Front shell of a toy robot's torso, which also carries its chassis and arms; 60,000 a year, indoor use. Datum (x, height, depth): middle plane, floor, plane of the side holes; minus is rearward.

- Side and shoulder beams, inner faces x ±45.1: 5.28 mm friction pins 9.9 long, at depth 0, heights 22, 92, 112, and at depth -20, height 22. Arms put 5 N on each upper pin.
- Speaker unit on top, underside at 117.7: two such pins, x ±10, depth -20.
- Back shell: meets at depth -25; 2.2 mm screws at (±30, 23.3) and (±30, 110.5), seats at -8.
- Main board, front face 1.2: screws (-24, 40), (4, 40), (-24, 68), (17, 68); 6 mm keys at x -23, -3.5, 11, heights 46.5, 58.5; slide switch (-4, 68.5), lamp (-14, 68.5).
- Sensor board, front face -1.2: screws (±11.5, 104.3); 5 mm emitter and receiver (±4.3, 97), optically separated.
- Door nut (0, 107), front face -17.7: needs backing.

The shell is both cover and frame, so it is one ABS moulding with 2 mm walls, 80 mm wide and open at the back. Slides from both sides and the top form the pin holes.

Side sockets stand out to x 44.9, leaving 0.2 mm to the beams. A pin's bead needs an edge to catch, so pads thicken the wall inward to x 36.1, and two ribs do the same under the top holes. Spare side holes at heights 32 and 102 complete the 10 mm grid.

The chest and keypad stand 2.5 mm proud, which makes room for the boards. The 6.8 mm windows let a finger reach each key, whose cap ends 0.1 mm above the sunken keypad. A 1.4 mm wall between emitter and receiver runs back to the sensor board and blocks direct light. A rib from the front ends 0.3 mm short of the door's nut, so the screw cannot push it out. Bosses of 5 mm with 1.8 mm pilots take the screws.

The model, in build123d:

```python
"""Controller front."""

import math
from build123d import *

PITCH = 10
CELL = 9.8  # section of a beam
DRAFT = 0.6
HOLE = 5.2
SEAT_D, SEAT_DEEP = 6.2, 0.9  # counterbore for a pin's flange or bead
PILOT = 1.8
BOSS_D = 5
WHEEL_R = 20
BAND = 2
TREAD_H = 1
STRETCH = 1  # of the chassis's rubber track; with the three sizes above it sets the height of the axles and of the lowest side holes
AXLE_Z = WHEEL_R - STRETCH + BAND + TREAD_H
SUPPORT_Y = 20
BODY_X, BODY_Y, BODY_FRONT, BODY_RIM, WALL = 40, (16.4, 117.6), 5, -25, 2
RELIEF = 2.5  # of the chest and keypad panels
CHEST_FOOT = [(9.5, 72), (9.5, 92), (20, 104), (20, 117)]
CHEST_TOP = [(5.5, 72), (5.5, 93.5), (15.5, 105), (15.5, 116.8)]
KEYPAD_FOOT, KEYPAD_TOP, KEYPAD_FIELD = (-33, 25, 32.5, 77), (-29.5, 21.5, 36.5, 73.5), (-28.5, 19, 37.5, 64)
PANEL_LINES = [[(38.4, 106), (30.2, 97.8), (30.2, 82)], [(0, 25), (6, 25), (17, 22.3), (34, 19.2)], [(23.6, 31.5), (23.6, 26.3), (17, 22.3), (6, 19.4)], [(34, 17.5), (34, 46.5), (38.2, 49.8)]]
RIVETS = [(37, 108), (37, 101.5), (37, 72.3), (37, 67), (36, 45.5), (36, 19.3), (30, 23), (17.4, 19.6), (11.4, 19.4), (11.4, 25.4)]
SIDE_SOCKETS = [(0, AXLE_Z + k * PITCH) for k in (0, 1, 7, 8, 9)] + [(SUPPORT_Y, AXLE_Z)]
SOCKET_X = (36.1, 44.9)
NECK_Y, TOP_CATCH = 20, BODY_Y[1] - PITCH + 1
BUTTONS = [(x, y) for y in (46.5, 58.5) for x in (-23, -3.5, 11)]
POWER_SWITCH, STATUS_LED = (-4, 68.5), (-14, 68.5)
EYE_Y, EYE_X = 97, 4.3  # the infrared pair
BOARD_Z = -0.4
BOARD_T = 1.6
BOARD_SCREWS = [(-24, 40), (4, 40), (-24, 68), (17, 68)]
SENSOR_Z = -2.8
SENSOR_SCREWS = [(-11.5, 104.3), (11.5, 104.3)]
BODY_SCREWS, BODY_SCREW_Z = [(x, y) for y in (23.3, 110.5) for x in (-30, 30)], -8
BACK_Z = BODY_RIM - WALL
DOOR_SCREW = (0, 107)
NUT_Z = BACK_Z + 6.9


def across(half):
    """A whole outline from its right half, listed from the bottom up."""
    return [*half, *[(-x, y) for x, y in reversed(half)]]


def discs(d, *spots):
    with BuildSketch() as sketch:
        with Locations(*(spots or [(0, 0)])):
            Circle(d / 2)
    return sketch.sketch


def pads(w, h, *spots, r=0):
    with BuildSketch() as sketch:
        with Locations(*(spots or [(0, 0)])):
            RectangleRounded(w, h, r) if r else Rectangle(w, h)
    return sketch.sketch


def panel(x0, x1, y0, y1, r=0, grow=0):
    return pads(x1 - x0 + 2 * grow, y1 - y0 + 2 * grow, ((x0 + x1) / 2, (y0 + y1) / 2), r=r)


def outline(points, r=0, grow=0):
    clockwise = sum((u - x) * (v + y) for (x, y), (u, v) in zip(points, [*points[1:], points[0]])) > 0
    with BuildSketch() as sketch:
        Polygon(*(points[::-1] if clockwise else points), align=None)
        if grow:
            offset(amount=grow, kind=Kind.INTERSECTION)
        if r:
            fillet(sketch.vertices(), r)
    return sketch.sketch


def oval(rx, ry, spot):
    with BuildSketch() as sketch:
        with Locations(spot):
            Ellipse(rx, ry)
    return sketch.sketch


def strokes(*lines, width=0.5):
    """Narrow strips along open polylines."""
    with BuildSketch() as sketch:
        for line in lines:
            for start, end in zip(line, line[1:]):
                SlotCenterPoint((Vector(*start) + Vector(*end)) / 2, end, width)
    return sketch.sketch


def prism(sketch, start, end, draft=DRAFT):
    """Solids of a sketch between two heights; they narrow from start to end."""
    rise = Vector(0, 0, abs(end - start))
    solids = [Solid.extrude_taper(face, rise, draft) if draft else Solid.extrude(face, rise) for face in sketch.faces()]
    return [Pos(0, 0, start) * (solid if end > start else solid.mirror(Plane.XY)) for solid in solids]


def boss(sketch, start, end, draft=DRAFT):
    add(prism(sketch, start, end, draft))


def pocket(sketch, start, end, draft=DRAFT):
    add(prism(sketch, start, end, draft), mode=Mode.SUBTRACT)


def flare(size, depth):
    """A size at the mouth of a drafted hole that has the given size at that depth."""
    return size + 2 * depth * math.tan(math.radians(DRAFT))


def lofted(*levels):
    """A solid through (height, sketch) levels."""
    return Solid.make_loft([Pos(0, 0, z) * sketch.face().outer_wire() for z, sketch in levels], ruled=True)


def profile(points, width=80):
    """A side view (X, Z), drawn right across Y."""
    return Solid.extrude(Face(Wire.make_polygon([(x, -width / 2, z) for x, z in points])), (0, width, 0))


def rod(d, origin, way, length):
    return Solid.make_cylinder(d / 2, length, Plane(origin, z_dir=way))


def pilots(spots, mouth, bottom, d=PILOT):
    """Holes for tapping screws."""
    pocket(discs(flare(d, abs(mouth - bottom) / 2), *spots), mouth, bottom)


def front_panels(drop):
    """The raised chest and keypad; dropped by a wall, the room behind them."""
    foot, top = BODY_FRONT - drop, BODY_FRONT + RELIEF - drop
    chest = [[(x, min(y, BODY_Y[1] - 0.6 - drop - 0.2 * k)) for x, y in half] for k, half in enumerate((CHEST_FOOT, CHEST_TOP))]
    return [lofted((foot, outline(across(chest[0]))), (top, outline(across(chest[1])))), lofted((foot, panel(*KEYPAD_FOOT)), (top, panel(*KEYPAD_TOP)))]


def socket_plane(side, y, z):
    return Plane((0, z, -y), x_dir=(0, 1, 0), z_dir=(side, 0, 0))


inner, face = BODY_FRONT - WALL, BODY_FRONT + RELIEF
with BuildPart() as part:
    boss(panel(-BODY_X, BODY_X, *BODY_Y, r=1.5), BODY_RIM, BODY_FRONT)
    add(front_panels(0))
    add([socket_plane(s, *spot) * tube for s in (-1, 1) for spot in SIDE_SOCKETS for tube in prism(discs(CELL - 0.2), BODY_X - 1, SOCKET_X[1])])
    webs = [(0, z + PITCH / 2) for y, z in SIDE_SOCKETS if (y, z + PITCH) in SIDE_SOCKETS]
    add([socket_plane(s, *spot) * web for s in (-1, 1) for spot in webs for web in prism(pads(3, 4.6), BODY_X - 1, SOCKET_X[1])])
    pocket(panel(-BODY_X, BODY_X, *BODY_Y, r=0.5, grow=-WALL), BODY_RIM, inner)
    add(front_panels(WALL), mode=Mode.SUBTRACT)
    # pads behind the side sockets give the pins' beads an edge to catch
    for low, high, depth in ((BODY_Y[0] + 1, AXLE_Z + 4.5, BODY_RIM + 0.6), (AXLE_Z, AXLE_Z + 14.5, -4.5), (AXLE_Z + 65.5, BODY_Y[1] - 1, -4.5)):
        boss(pads(3, high - low, *[(s * (SOCKET_X[0] + 1.45), (low + high) / 2) for s in (-1, 1)]), inner, depth)
    for s in (-1, 1):
        boss(outline([(s * x, TOP_CATCH - 0.27 + y) for x, y in ((5.9, 0), (15.2, 0), (15.2, 8), (13.4, 8), (13.4, 2), (5.9, 2))]), face - WALL, BODY_RIM + 1.8)  # and so do two ribs under the top holes
        for spot in SIDE_SOCKETS:
            add([socket_plane(s, *spot) * core for core in prism(discs(HOLE), SOCKET_X[0] - 0.5, SOCKET_X[1], 0) + prism(discs(SEAT_D), SOCKET_X[1] - SEAT_DEEP, SOCKET_X[1], 0)], mode=Mode.SUBTRACT)
        add(rod(HOLE, (s * PITCH, BODY_Y[1], -NECK_Y), (0, -1, 0), CELL), mode=Mode.SUBTRACT)
    # infrared window: an oval dish with a wall between emitter and receiver
    boss(oval(11.6, 8.4, (0, EYE_Y)), face - 0.1, 2.7, 0)
    add(lofted((4.5, oval(8, 4.4, (0, EYE_Y))), (face + 0.1, oval(10, 6.8, (0, EYE_Y)))), mode=Mode.SUBTRACT)
    boss(pads(1.4, 13.8, (0, EYE_Y)), 4.4, face - 0.2)
    boss(pads(1.4, 10, (0, EYE_Y)), 2.7, SENSOR_Z + BOARD_T)
    pocket(discs(5.3, (-EYE_X, EYE_Y), (EYE_X, EYE_Y)), face, 2.7)
    pocket(oval(10.5, 7, (0, BODY_Y[1] - 1)), face, face - 0.6, 0)  # badge field
    # keypad
    pocket(panel(*KEYPAD_FIELD, r=1), face, face - 0.4, 0)
    boss(pads(9.6, 9.6, *BUTTONS), face - WALL, 3.2, 0)
    pocket(pads(6.8, 6.8, *BUTTONS), 3.2, face)
    pocket(pads(5, 2.5, POWER_SWITCH) + discs(3.4, STATUS_LED), face, face - WALL, 0)
    # panel lines and rivet marks
    lines = [[(-38.4, 69.6), (-34, 69.6)], [(26, 69.6), (38.4, 69.6)], [(0, 25), (0, 31.5)], *[[(s * x, y) for x, y in line] for line in PANEL_LINES for s in (-1, 1)]]
    pocket(strokes(*lines) + discs(1.2, *across(RIVETS)), BODY_FRONT, BODY_FRONT - 0.3, 0)
    foot, top = KEYPAD_FOOT[2], KEYPAD_TOP[2]  # the middle line goes on up the keypad's slope
    add(Rot(0, 0, 90) * profile([(foot - 1, BODY_FRONT - 0.3), (foot, BODY_FRONT - 0.3), (top, face - 0.3), (top, face + 1), (foot - 1, face + 1)], 0.5), mode=Mode.SUBTRACT)
    # bosses
    for spots, start, end in ((BOARD_SCREWS, face - WALL, BOARD_Z + BOARD_T), (SENSOR_SCREWS, face - WALL, SENSOR_Z + BOARD_T), (BODY_SCREWS, inner, BODY_SCREW_Z)):
        boss(discs(BOSS_D, *spots), start, end)
        pilots(spots, end, start + 0.6)
    boss(panel(-0.9, 0.9, DOOR_SCREW[1] + 1.6, BODY_Y[1] - 1), face - WALL, NUT_Z + 2.7)  # this rib backs the door's nut

result = part.part
```
